In a robot's wrist, a small servo motor stands upright over a reducer, and its shaft carries the reducer's input gear. This part holds the motor at the right height and closes the grease room between them.

Datum: the machined floor of the wrist housing, z = 0.
- Floor: an 80 mm bore, an O-ring round it (85 × 3), and four M6 threads on a 104 mm circle. The machined area is 140 mm across. The housing's rim round it rises to z = 37.
- Motor: its flange must sit at z = 52, where the input gear meshes. It is 80 mm square, with a 70 mm pilot 3 mm high, four M5 × 20 screws on a 90 mm circle and an 8 mm flange. An O-ring 70 × 1.5 seals it.
- The gear on the shaft is 29 mm in diameter at its widest.
- Grease is pumped in and vented here through M6 fittings, within reach of a grease gun.
- Torque: 7.2 N m peak.

300 a year, indoors.

With 7 N m to hold, the part is shaped by its two faces and their seals. Aluminium 6061-T6 is light at the end of an arm and quick to turn; it is anodised.

It is a thick ring, 124 mm across and 52 mm high, with a 60 mm bore round the gear. A spigot, 6 mm long, centres it in the housing. On top, a 70 mm recess takes the motor's pilot, and a step 1.15 mm deep squeezes the 1.5 mm O-ring.

The fixing screws stand on the 104 mm circle at 0, 90, 180 and 270°, and the motor's on 90 mm at 45° to them, so neither is in the other's way. The M6 heads are sunk 7 mm, which puts them below the top face.

Two M6 grease ports enter from the side at z = 43, 6 mm above the housing's rim. Each has a small flat for its fitting to seat on.

The model, in FreeCAD:

```python
"""Motor adapter."""

import math

import FreeCAD as App
import Part
from FreeCAD import Vector


def polar(radius, angle):
    return radius * math.cos(math.radians(angle)), radius * math.sin(math.radians(angle))


def spread(count, first=0):
    return [first + 360 * k / count for k in range(count)]


def circle(diameter, angles):
    return [polar(diameter / 2, a) for a in angles]


def face_at(origin, up=(0, 0, 1)):
    return App.Placement(Vector(*origin), App.Rotation(Vector(0, 0, 1), Vector(*up)))


PLAY = 0.04
PITCHES = {5: 0.8, 6: 1}
TAP_DRILLS = {5: 4.2, 6: 5}
CLEARANCES = {6: 6.6}
COUNTERBORES = {6: 11}
FLANGE_MOTOR = {"flange": 8, "pilot": 70, "pcd": 90, "screw": (5, 20)}
SEAL_STEP = (74, 1.15)
PORT = 6
TUB_FLOOR = -38
ADAPTER, ADAPTER_TOP, ADAPTER_SPIGOT, ADAPTER_HOLES, ADAPTER_SCREW = 124, 14, (80, 6), circle(104, spread(4)), 6
FLANGE_PORTS = [face_at((x, 56, 43), (0, 1, 0)) for x in (18, -18)]


def revolved(corners):
    """A round body about z from corners (radius, z)."""
    points = [Vector(r, 0, z) for r, z in corners]
    profile = Part.Face(Part.makePolygon(points + points[:1]))
    return Part.makeSolid(profile.revolve(Vector(0, 0, 0), Vector(0, 0, 1), 360))


def broken(corners):
    """A turned profile, with the corners (radius, z, size) chamfered."""
    out = []
    for k, c in enumerate(corners):
        p = Vector(c[0], c[1], 0)
        if len(c) > 2:
            for n in (corners[k - 1], corners[(k + 1) % len(corners)]):
                q = p + (Vector(n[0], n[1], 0) - p).normalize() * c[2]
                out.append((round(q.x, 3), round(q.y, 3)))
        else:
            out.append((p.x, p.y))
    return out


def cut(body, tool, face, points=((0, 0),)):
    for x, y in points:
        place = face * App.Placement(Vector(x, y, 0), App.Rotation())
        body = body.cut(tool.transformed(place.toMatrix()))
    return body


def spotface(body, face, diameter, height=12):
    return cut(body, Part.makeCylinder(diameter / 2, height), face)


def thread_depth(screw, grip):
    size, length = screw
    return math.ceil(length - grip + 2 * PITCHES[size])


def pilot_depth(size, depth):
    return math.ceil(depth + 2 * PITCHES[size])


def tapped(body, face, points, size, depth, through=None):
    """Threads to depth; the tap drill goes two pitches deeper, or through."""
    core, deep = TAP_DRILLS[size] / 2, through or pilot_depth(size, depth)
    tool = revolved([(0, 0), (size / 2, 0), (size / 2, -depth), (core, -depth), (core, -deep), (0, -deep - 0.364 * core)])
    return cut(body, tool, face, points)


def counterbored(body, face, points, size, depth, height):
    """Screw holes: face is where the heads bear, and the counterbore rises by height."""
    r, head = CLEARANCES[size] / 2, COUNTERBORES[size] / 2
    tool = revolved([(0, -depth), (r, -depth), (r, 0), (head, 0), (head, height), (0, height)])
    return cut(body, tool, face, points)


def motor_holes(motor):
    return circle(motor["pcd"], spread(4, 45))


def grease_ports(body, faces, wall, depth=12):
    for face in faces:
        body = tapped(body, face, [(0, 0)], PORT, depth, wall)
    return body


def shaft(diameter):
    return (diameter - PLAY) / 2


ADAPTER_HEIGHT = ADAPTER_TOP - TUB_FLOOR
ADAPTER_PROFILE = broken([
    (30, -ADAPTER_SPIGOT[1], 0.5),
    (shaft(ADAPTER_SPIGOT[0]), -ADAPTER_SPIGOT[1], 1),
    (shaft(ADAPTER_SPIGOT[0]), 0),
    (ADAPTER / 2, 0, 0.5),
    (ADAPTER / 2, ADAPTER_HEIGHT, 1),
    (SEAL_STEP[0] / 2, ADAPTER_HEIGHT, 0.2),
    (SEAL_STEP[0] / 2, ADAPTER_HEIGHT - SEAL_STEP[1]),
    (FLANGE_MOTOR["pilot"] / 2, ADAPTER_HEIGHT - SEAL_STEP[1], 0.3),
    (FLANGE_MOTOR["pilot"] / 2, ADAPTER_HEIGHT - 5),
    (30, ADAPTER_HEIGHT - 5),
])

top = face_at((0, 0, ADAPTER_HEIGHT))
adapter = revolved(ADAPTER_PROFILE)
adapter = counterbored(adapter, face_at((0, 0, ADAPTER_HEIGHT - 7)), ADAPTER_HOLES, ADAPTER_SCREW, ADAPTER_HEIGHT, 7)
adapter = tapped(adapter, top, motor_holes(FLANGE_MOTOR), FLANGE_MOTOR["screw"][0],
                 thread_depth(FLANGE_MOTOR["screw"], FLANGE_MOTOR["flange"]))
for port in FLANGE_PORTS:
    adapter = spotface(adapter, port, 14, 8)
adapter = grease_ports(adapter, FLANGE_PORTS, 36)

result = adapter
Part.show(result)
```
